Inside a robot's wheel hub, a fixed piece ties the ends of three planet pins together and carries the wheel's outer bearing. Heights are from its face toward the planets.

- Pins: 10.03 mm in diameter, pressed in, 120° apart on a radius of 31.2 mm. They reach 6 mm deep and hold this piece alone.
- Wheel bearing: 20 × 42 × 12 mm, from 8 to 20 mm. Its inner ring stands still and must slide off by hand when the wheel is removed. Below it go 0.1 mm of end play and a shim, 20 × 28 mm and nominally 0.5 mm thick.
- Motor shaft bearing: 6 × 15 × 5 mm, on the axis from 0 to 5 mm, pressed in.
- The turning hub leaves a bore of 122 mm, with a floor at 7.5 mm outside the wheel bearing.
- Load: 0.71 kN sideways from the wheel bearing.
- At assembly a press must hold the gears by this piece, against the pull of the rotor's magnets.
- 240 a year.

One piece does all three jobs: a disc for the pins, a stub for the wheel bearing, and a bore between them for the shaft bearing. It is turned from 7075, from both sides, and the two bearing seats must run true to each other.

The disc is 6 mm thick, the depth of the pins, and leaves 1.5 mm to the hub's turning floor. At 84 mm across it has 5.8 mm of metal outside each pin hole. The holes are reamed on the mill.

The stub is 19.98 mm, a sliding fit, since the load stands still on the inner ring. A 26 mm shoulder ends at 7.4 mm, which leaves 0.6 mm for shim and play. At that shoulder 0.71 kN × 6.6 mm bends the stub with 4.7 N m, about 6 MPa, so the bearing sets its size.

An M6 thread in the stub's end takes the press ram, which keeps the rotor centred as the motor is closed.

CAD program (CadQuery, mm):

```python
"""Planet carrier. Its face toward the planets lies at z = 31, and the stub points to +z."""

import cadquery as cq

MODULE = 0.8
SUN_TEETH = 12
PLANET_TEETH = 66
PLANET_R = MODULE * (SUN_TEETH + PLANET_TEETH) / 2
CARRIER_D, CARRIER_ZS = 84, (31, 37)
PLANET_PIN_D = 10
OUTER_BEARING_Z = 39
SHIM, END_PLAY = (20, 28, 0.5), 0.1  # the shim is chosen from 0.1 to 1 mm for the wheel's end play, once both stacks are measured
BEARINGS = {"6005": (25, 47, 12), "6004": (20, 42, 12), "6001": (12, 28, 8), "6800": (10, 19, 5), "696": (6, 15, 5)}
SEAT = {size: outside - 0.012 for size, (_, outside, _) in BEARINGS.items()}  # M7, for a pressed outer ring
PITCH = {2.5: 0.45, 3: 0.5, 4: 0.7, 5: 0.8, 6: 1, 8: 1.25, 12: 1.75}

PILOT_RELIEF = (12, 5.6)
OUTER_BEARING_END = OUTER_BEARING_Z + BEARINGS["6004"][2]
STUB_D = BEARINGS["6004"][0] - 0.02  # g6: the wheel bearing slides off by hand with the wheel
SHIM_Z = OUTER_BEARING_Z - END_PLAY - SHIM[2]
STUB_THREAD = (6, 9)


def tapped(body, m, depth):
    """A blind thread down from the top face, drilled three pitches deeper."""
    top = body.faces(">Z").workplane()
    return top.hole(m, depth).faces(">Z").workplane().hole(m - PITCH[m], depth + 3 * PITCH[m])


def make_carrier():
    carrier = (
        cq.Workplane("XY", origin=(0, 0, CARRIER_ZS[0]))
        .circle(CARRIER_D / 2)
        .extrude(CARRIER_ZS[1] - CARRIER_ZS[0])
        .edges("%CIRCLE")
        .chamfer(0.5)
        .faces(">Z")
        .workplane()
        .circle(26 / 2)
        .extrude(SHIM_Z - CARRIER_ZS[1])
        .faces(">Z")
        .workplane()
        .circle(STUB_D / 2)
        .extrude(OUTER_BEARING_END - SHIM_Z)
        .faces(">Z")
        .edges()
        .chamfer(0.8)
    )
    carrier = (
        carrier.faces("<Z")
        .workplane()
        .hole(SEAT["696"], 5)
        .faces("<Z")
        .edges(cq.selectors.RadiusNthSelector(0))
        .chamfer(0.3)
        .faces("<Z")
        .workplane()
        .hole(*PILOT_RELIEF)
    )
    planet_pins = (
        cq.Workplane("XY", origin=(0, 0, CARRIER_ZS[0]))
        .polarArray(PLANET_R, 0, 360, 3)
        .circle(PLANET_PIN_D / 2)
        .extrude(CARRIER_ZS[1] - CARRIER_ZS[0])
    )
    return tapped(carrier.cut(planet_pins), *STUB_THREAD)


result = make_carrier()
```
